An exoskeleton's thigh hangs from a sideways hinge and must be adjustable in length; this part links the two. All sizes are from the hinge pin's axis. The fork's cheeks stand 25.2 mm apart, and two flanged bushes, 14 mm outside with 1 mm flanges, run on the pin. With the leg plumb, the fork has one stop face 14.5 mm above the axis, reaching 22 mm outboard, and another 13 mm inboard, reaching 34 mm down; they must end the swing at 30 degrees outward and 10 inward. The thigh's flat face lies 6 mm outboard, between guides 28 mm apart, with M6 threads 108 and 126 mm down. From there it moves 10 mm up and 40 mm down. A sensor beam 12 mm wide is held by two M4 screws, 46 and 55 mm down and 13 mm inboard, against a face 5 mm off the centre line. The hinge sees 155 N m sideways and 95 N m fore and aft. 200 a year are made.

I start from the side bending, because it sets the thickness. A 12 mm plate of 7075 with a 23 mm tongue has a section modulus of 552 mm³, so 155 N m gives 281 MPa there and 303 MPa beside the clamping slot. The 95 N m fore and aft adds up to 90 MPa at the tongue's edges and 62 MPa at the plate's edges beside the slot. With both loads at once the corners see up to 371 and 365 MPa, against a yield of about 500.

The tongue widens to 27.9 mm, a close slide between the guides. One slot, 6.6 mm wide and 74 mm long, takes both M6 screws. Its ends also stop the length setting at both limits, so no further stops are needed.

The stop faces are cut at 30 and 10 degrees, so that they land flat on the fork instead of on an edge. The tongue runs out into the plate with R20, and the sensor's lug stands on 5.2 mm blends, since both lie where the plate bends. The lug is 9 mm thick, enough for M4 threads right through.

It is milled from flat bar, side view first, because that view holds the bush bore and both stops. Anodising protects the faces that rub when the length is changed.

The model, in build123d:

```python
"""Thigh slide."""

import math
from build123d import *

THIGH_L = 345
HINGE_DROP, HINGE_Z = 85, -25
SWING_IN, SWING_OUT = 10, 30
THIGH_TRAVEL = (-10, 40)
LEAD_IN = 0.5
CLEAR = {3: 3.4, 4: 4.5, 5: 5.5, 6: 6.6}
CASE_BACK = -19


def polar(radius, angle, centre=(0, 0)):
    return centre[0] + radius * math.cos(math.radians(angle)), centre[1] + radius * math.sin(math.radians(angle))


FORK_GAP = 25
FORK_THROAT = 14.5
RIDGE_H = 22
TAIL_FACE = -38
TAIL_REACH = 34
BUSH_D = 14
BUSH_FLANGE_T = 1
SLIDE_HALF = 14
SLIDE_T = 12
SLIDE_L = 178
EYE_R = 11.5
TONGUE_TAPER, TONGUE_BLEND, LUG_BLEND = (-24, -18), 20, 5.2  # the tongue and the sensor's lug run out into the plate
SLIDE_FACE = CASE_BACK - HINGE_Z
SLIDE_BACK = SLIDE_FACE - SLIDE_T
HINGE_Y = THIGH_L - HINGE_DROP
SENSOR_Y = (-10, 37)
SENSOR_FOOT = 19
SENSOR_HALF = 6
SENSOR_SCREWS = [(0, 23), (0, 32)]
SENSOR_AT = Vector(5, -78, SLIDE_BACK - SENSOR_HALF - 1)  # on edge, so that it bends fore and aft
THIGH_CLAMP_Y = (134, 152)
ALONG_X = Plane.YZ
CUT = Mode.SUBTRACT


def corner_arc(before, here, after, radius):
    """Start, middle and end of the arc that rounds a corner."""
    u, v = (before - here).normalized(), (after - here).normalized()
    half = math.radians(u.get_angle(v)) / 2
    return here + u * (radius / math.tan(half)), here + (u + v).normalized() * (radius / math.sin(half) - radius), here + v * (radius / math.tan(half))


def closed(arcs):
    """The face inside a round of arcs and sharp corners, joined by straight lines."""
    with BuildSketch(mode=Mode.PRIVATE) as sketch:
        with BuildLine():
            for arc, following in zip(arcs, arcs[1:] + arcs[:1]):
                if len(arc) == 3:
                    ThreePointArc(*arc)
                if (following[0] - arc[-1]).length > 1e-4:
                    Line(arc[-1], following[0])
        make_face()
    return sketch.sketch


def outline(points):
    """A polygon with rounded corners."""
    spots = [Vector(p[:2]) for p in points]
    return closed([corner_arc(spots[k - 1], spots[k], spots[(k + 1) % len(spots)], p[2]) if len(p) == 3 else (spots[k],) for k, p in enumerate(points)])


def mirrored(half):
    """Both halves of an outline that is symmetric about Y."""
    return half + [(-p[0], *p[1:]) for p in half[::-1]]


def wrapped(circles):
    """Tangents laid anticlockwise round circles (x, y, radius); a negative radius is a hollow."""
    normals = []
    for (x0, y0, r0), (x1, y1, r1) in zip(circles, circles[1:] + circles[:1]):
        normals.append(math.degrees(math.atan2(y1 - y0, x1 - x0) - math.acos(round((r0 - r1) / math.hypot(x1 - x0, y1 - y0), 12))))
    arcs = []
    for (x, y, r), start, end in zip(circles, normals[-1:] + normals[:-1], normals):
        sweep = (end - start) % 360 if r > 0 else -((start - end) % 360)
        arcs.append([Vector(polar(r, start + sweep * t, (x, y))) for t in (0, 0.5, 1)])
    return closed(arcs)


def slot(a, b, width):
    return wrapped([(*a, width / 2), (*b, width / 2)])


def prism(sketch, start, end, mode=Mode.ADD, plane=Plane.XY):
    extrude(plane.offset(start) * sketch, end - start, dir=plane.z_dir, mode=mode)


def rounds(points, diameter, start, end, mode=Mode.ADD, plane=Plane.XY):
    with Locations([plane.location * Pos(*p, (start + end) / 2) for p in points]):
        Cylinder(diameter / 2, abs(end - start), mode=mode)


def holes(points, diameter, start, end, plane=Plane.XY):
    rounds(points, diameter, start, end, CUT, plane)


def lead_ins(points, diameter, mouth, outward, plane=Plane.XY):
    with Locations([plane.location * Pos(*p, mouth - outward * LEAD_IN / 2) for p in points]):
        Cone(*(diameter / 2, diameter / 2 + LEAD_IN)[::outward], LEAD_IN, mode=CUT)


CENTRE = [(0, 0)]

def stop_face(swing, *corners):
    """Corners that lie on the fork's ridge or tail at that swing."""
    return [tuple(Vector(p).rotate(Axis.Z, swing))[:2] for p in corners]

outer = stop_face(SWING_OUT, (FORK_THROAT, RIDGE_H), (FORK_THROAT, RIDGE_H - 6))
inner = stop_face(-SWING_IN, *[(y - TAIL_REACH, TAIL_FACE - HINGE_Z) for y in (8, 0)])
tongue, half, lug = FORK_GAP / 2 - BUSH_FLANGE_T, SLIDE_HALF - 0.05, (SENSOR_AT.Y + SENSOR_FOOT, SENSOR_AT.Y + SENSOR_Y[1])
with BuildPart() as slide:
    prism(outline([*outer, (EYE_R - 0.5, 0), (0, 0.5 - EYE_R), *inner, (lug[1], SLIDE_BACK), (lug[1], SLIDE_FACE), (-12, SLIDE_FACE, 6.5), (-6, outer[0][1], 3)]), -tongue, tongue, plane=ALONG_X)
    rounds(CENTRE, 2 * EYE_R, -tongue, tongue, plane=ALONG_X)
    fillet(slide.edges().filter_by(Axis.X).filter_by(lambda e: abs(math.hypot(e.center().Y, e.center().Z) - EYE_R) < 0.01 and abs(e.center().Z) > 1), 6.5)
    prism(outline(mirrored([(half, -SLIDE_L, 6), (half, TONGUE_TAPER[0]), (tongue, TONGUE_TAPER[1], TONGUE_BLEND), (tongue, 0)])), SLIDE_BACK, SLIDE_FACE)
    holes(CENTRE, BUSH_D, -tongue, tongue, ALONG_X)
    for side in (-1, 1):
        lead_ins(CENTRE, BUSH_D, side * tongue, side, ALONG_X)
    play = (CLEAR[6] - 6) / 2
    prism(slot((0, THIGH_CLAMP_Y[0] - HINGE_Y - THIGH_TRAVEL[1] + play), (0, THIGH_CLAMP_Y[1] - HINGE_Y - THIGH_TRAVEL[0] - play), CLEAR[6]), SLIDE_BACK, SLIDE_FACE, CUT)
    # The pad sensor's lug
    foot, run_out, top = lug[0] - LUG_BLEND, inner[0][0], SENSOR_AT.Z - SENSOR_HALF
    prism(outline([(foot, 0), (foot, SLIDE_BACK), (lug[0], SLIDE_BACK, LUG_BLEND), (lug[0], top), (lug[1], top), (lug[1], inner[1][1], LUG_BLEND), inner[1], (run_out, SLIDE_BACK), (run_out, 0)]),
          SENSOR_AT.X, half, plane=ALONG_X)
    holes([(SENSOR_AT.Y + y, SENSOR_AT.Z) for _, y in SENSOR_SCREWS], 4, SENSOR_AT.X, half, ALONG_X)

result = slide.part
```
